Lower half of a hand-tightened handlebar clamp that carries a plastic box. Datum, mm: y up from the face on the box, x from the bar's mid-plane, z along the bar from the middle.

The bar is 22.2 with its axis at y 28; a 25.4 bar must also sit. Pins of 5, 30 long, lie along z at x ±22, y 25.5. One carries the eye of an M8 swing bolt, 7.6 thick and 11.5 across, which swings outward 111 degrees. The other carries the cap's tongue, 7.8 thick with a 6 radius.

The box has a seat 30 x 30.6, 1 deep. Its two M5 screws come in at z ±9 and reach y 9.

The bar pushes with 3,200 N, and each pin takes about half. A knock adds 150 N along z at x 56, 43 below the face. Rain and dust; 300 a year.

At 300 a year an extrusion die doesn't pay, so this is milled from 6061-T6 flat bar, as one profile 30 mm wide with cross cuts.

The foot is 28 mm wide and 8 mm thick, which gives the M5 screws 8 mm of thread. Above it a channel 13 mm wide takes the screw tips, well below the bar. The channel also leaves only two narrow lands of the saddle, so a 22.2 mm bar is held on both sides and can't rock on its lowest line. Straight flanks run from there up to the lugs, and a 25.4 mm bar rests on them.

The lugs have a 6 mm radius, 3.5 mm of metal round each pin. Both have the same slot, 8.2 mm wide, which suits eye and tongue. Its floor lies 6.5 mm from the pin and slopes down outward, so that the bolt can swing clear.

The part in CadQuery (millimetres):

```python
"""Clamp base."""

from math import acos, asin, atan2, cos, degrees, hypot, radians, sin
import cadquery as cq

MOUNT_D, MOUNT_PITCH = 5, 18  # two M5 screws, in line with the bar, hold the box on the clamp
CLAMP_WIDTH = 30
BAR_D, BAR_Y = 22.2, 28  # the saddle seats a 7/8 inch handlebar, the size of an ATV's bar beside its thumb lever
FOOT_WIDTH = 28
KNEE, KNEE_R = (19.5, 7), 15
PIN_X, PIN_Y, PIN_D = 22, 25.5, 5
LUG_R = 6
CHANNEL, CHANNEL_Y = 13, 8  # along the saddle; the mounting screws end in it
EYE_SLOT, EYE_SLOT_DEPTH, EYE_SLOT_SLOPE = 8.2, 6.5, 40
PROFILE_R = 1


def eye_slot_floor():
    """Where the floor of a lug's slot is nearest to the pin."""
    slope = radians(EYE_SLOT_SLOPE)
    return (PIN_X - EYE_SLOT_DEPTH * sin(slope), PIN_Y - EYE_SLOT_DEPTH * cos(slope))


def on_lug(angle, radius=LUG_R):
    """A point round the hinge pin."""
    return (PIN_X + radius * cos(radians(angle)), PIN_Y + radius * sin(radians(angle)))


def on_seat(angle):
    """A point on the bar's seat, at an angle below the horizontal."""
    return (BAR_D / 2 * cos(radians(angle)), BAR_Y - BAR_D / 2 * sin(radians(angle)))


def base_profile():
    """Half the outline of the clamp's base: a straight flank leads from the lug down into the bar's seat."""
    back = -degrees(atan2(PIN_X - KNEE[0], PIN_Y - KNEE[1]) + asin(LUG_R / hypot(PIN_X - KNEE[0], PIN_Y - KNEE[1])))
    flank = degrees(atan2(BAR_Y - PIN_Y, PIN_X) + acos((BAR_D / 2 + LUG_R) / hypot(PIN_X, BAR_Y - PIN_Y)))
    return (
        cq.Workplane("XY")
        .polyline([(0, BAR_Y - BAR_D / 2), (0, 0), (FOOT_WIDTH / 2, 0), KNEE, on_lug(back)])
        .threePointArc(on_lug(90), on_lug(180 - flank))
        .lineTo(*on_seat(flank))
        .threePointArc(on_seat((flank + 90) / 2), (0, BAR_Y - BAR_D / 2))
        .close()
    )


half = (
    base_profile()
    .extrude(CLAMP_WIDTH / 2, both=True)
    .edges("|Z").edges(cq.selectors.NearestToPointSelector((*KNEE, 0))).fillet(KNEE_R)
    .edges("|Z").edges(cq.selectors.NearestToPointSelector((FOOT_WIDTH / 2, 0, 0))).fillet(PROFILE_R)
)

# a slot with a slanting floor in each lug
eye_slot = (
    cq.Workplane("XY")
    .box(4 * LUG_R, 3 * LUG_R, EYE_SLOT, centered=(True, False, True))
    .rotate((0, 0, 0), (0, 0, 1), -EYE_SLOT_SLOPE)
    .translate((*eye_slot_floor(), 0))
)
pin_hole = cq.Workplane("XY").center(PIN_X, PIN_Y).circle(PIN_D / 2).extrude(CLAMP_WIDTH, both=True)
base = half.cut(eye_slot).cut(pin_hole).mirror("YZ", union=True)

channel = (
    cq.Workplane("XY")
    .box(CHANNEL, BAR_Y, CLAMP_WIDTH, centered=(True, False, True))
    .translate((0, CHANNEL_Y, 0))
)
# tapped M5 for the mounting screws
mount_holes = (
    cq.Workplane("XZ")
    .pushPoints([(0, -MOUNT_PITCH / 2), (0, MOUNT_PITCH / 2)])
    .circle(MOUNT_D / 2)
    .extrude(-CHANNEL_Y)
)

result = base.cut(channel).cut(mount_holes)
```
